- Upright tail fin of a model helicopter. It also has to touch the ground before the tail rotor does.
- Datum: the tail rotor's shaft, x aft and z up. The ground is 211 mm below.
- It is held flat between the tail gearbox and its side plate by M3 bolts at (-24, 14) and (-24, -14). The gearbox's clamp bolt, M3, passes at (-46, 16).
- A 7 mm spinning sleeve passes through at the datum.
- Tail blades sweep a radius of 135 mm, on the gearbox's other side.
- Load: a tail-low touchdown can put the craft's whole weight, 52 N, on its lowest point.
- Every gram here needs ballast in the nose.
- 300 a year, plus spares.

The fin is flat and gets bent in crashes, so it should cost little: 1.5 mm 7075, cut by laser and anodised.

Its lower tip reaches 162 mm below the shaft, about 27 mm beyond the blades' sweep and still 49 mm off the ground when the craft stands level. A dropped tail lands on the fin first.

To save weight so far aft, a window lightens the part above the shaft. The part below stays solid. A window there would leave two legs, 6 to 8 mm wide, that meet at the tip. With 52 N pushing up there, the rear leg would take about 100 N. At its narrowest, 6.4 x 1.5 mm over 103 mm, it would bow at about 120 N with hinged ends, provided that both are held sideways.

Only the ground's grip holds the tip sideways, and a tip that slides has none. The fin is then a cantilever 140 mm long, and two legs, together about 15 x 1.5 mm, would fold at about 38 N, which misses the 52 N by 14 N. The solid plate, 40 mm wide on average, stands about 100 N and weighs 13 g more.

The hole round the shaft is 9 mm, which clears the sleeve by 1 mm all round. The three bolt holes are 3.4 mm.

The model, in build123d:

```python
"""Fin, drawn flat from the tail shaft: x aft, y up (the brief's z)."""

from build123d import *

CLEAR_M3 = 3.4
THIN_PLATE = 1.5
FIN_OUTLINE = [(-71, 9), (-69, -12), (22, -162), (41, -160), (2, -24), (13, -4), (10, 22), (41, 55), (-17, 49)]  # from the tail shaft
FIN_WINDOW = [(-42, 24), (4, 22), (27, 48), (-14, 44)]  # only above the shaft: the solid part below takes a touchdown on its tip
CASE_BOLTS = (-24, 14)
CASE_PINCH = (-46, 16)


def rounded(points, radius):
    """A polygon with round corners."""
    if sum(a[0] * b[1] - b[0] * a[1] for a, b in zip(points, [*points[1:], points[0]])) < 0:
        points = points[::-1]
    with BuildSketch(mode=Mode.PRIVATE) as face:
        Polygon(*points, align=None)
        if radius:
            fillet(face.vertices(), radius)
    return face.sketch


CASE_HOLES = [(CASE_BOLTS[0], s * CASE_BOLTS[1]) for s in (-1, 1)]

with BuildPart() as fin:
    with BuildSketch():
        add(rounded(FIN_OUTLINE, 2))
        add(rounded(FIN_WINDOW, 2), mode=Mode.SUBTRACT)
        Circle(4.5, mode=Mode.SUBTRACT)
        with Locations(*CASE_HOLES, CASE_PINCH):
            Circle(CLEAR_M3 / 2, mode=Mode.SUBTRACT)
    extrude(amount=THIN_PLATE)

result = fin.part
```
